This part drives a flat conveyor belt, 29 mm wide and 1 mm thick, at about 100 mm/s from a motor that turns at 65 rpm. The belt wraps it by about 160° with 50 N in each strand, and has to stay in the middle by itself.

Positions run along the axis from the belt's middle. The motor's flange is at +21 mm, with a pilot 3 mm high. Its 8 mm shaft reaches to -4 mm and has a flat, 3.5 mm from the axis, between -4 and +15 mm. The shaft gives 1 N m, with peaks of 2.6. At the other end a ball bearing, 5 × 13 × 4 mm, stands in a pocket between -15 and -19 mm and must be free to float. For service, motor and drum are drawn out together through a 29 mm hole. One hundred are made a year.

Speed and the hole agree on the size. At 28 mm the belt's mid-thickness runs on 29 mm, which gives π × 29 × 65 / 60 = 99 mm/s, and the drum passes the 29 mm hole.

It is turned from 6061 bar. The rim falls by 0.2 mm in radius toward both edges; this crown centres the belt. The bore is reamed to 8 mm and is 22.6 mm deep, so the shaft's end stays clear. An M4 thread at +7 mm meets the flat. A 10 mm set screw in it ends 0.5 mm below the surface, clear of the belt.

The other end is a 5 mm journal, slightly tight in the bearing's inner ring, with a shoulder at 14.9 mm. That leaves 0.1 mm for the outer ring to float. The belt pulls with about 99 N; half of it on the journal bends it with only 8 MPa.

The model, in FreeCAD:

```python
"""Drum. Sits on the motor's shaft; a floating bearing carries its front end."""

import FreeCAD as App
import Part
from FreeCAD import Vector

PX = Vector(1, 0, 0)
PZ = Vector(0, 0, 1)
MZ = Vector(0, 0, -1)
JOURNAL_TIGHT = 0.004
END_FLOAT = 0.1
BELT_W = 29
CROWN = 0.2
INNER = 15
B695 = (5, 13, 4)
DRUM_D = 28
DRUM_SCREW = 7
DRUM_HUB = (14, 17.5)
DRUM_BORE = 22
MOTOR_SHAFT = 8


def turned(*profile):
    """Revolves corners (r, z) about z."""
    points = [Vector(r, 0, z) for r, z in profile]
    face = Part.Face(Part.makePolygon(points + points[:1]))
    return face.revolve(Vector(0, 0, 0), PZ, 360)


BEARING_Y = INNER - END_FLOAT


def crowned(d):
    """Half the rim of a roller of diameter d."""
    return [(d / 2, BELT_W / 4), (d / 2 - CROWN, BELT_W / 2 - 0.4), (d / 2 - CROWN - 0.4, BELT_W / 2)]


def journal(d):
    """Half the profile of a roller of diameter d, from its rim to the end of its journal."""
    bore, end, shoulder = (B695[0] + JOURNAL_TIGHT) / 2, BEARING_Y + B695[2], B695[0] / 2 + 1
    return [*crowned(d), (shoulder, BELT_W / 2), (shoulder, BEARING_Y), (bore, BEARING_Y), (bore, end - 0.4), (bore - 0.4, end), (0, end)]


def drum_hub():
    r, end = DRUM_HUB[0] / 2, DRUM_HUB[1]
    return [*crowned(DRUM_D), (r, BELT_W / 2), (r, end - 0.4), (r - 0.4, end), (0, end)]


def other_end(half):
    return [(r, -z) for r, z in reversed(half)]


drum = turned(*other_end(journal(DRUM_D)), *drum_hub())
drum = drum.cut(Part.makeCylinder(MOTOR_SHAFT / 2, DRUM_BORE + 0.6, Vector(0, 0, DRUM_HUB[1]), MZ))
drum = drum.cut(Part.makeCylinder(4 / 2, DRUM_D / 2 + 1, Vector(0, 0, DRUM_SCREW), PX))

result = drum.removeSplitter()
Part.show(result)
```
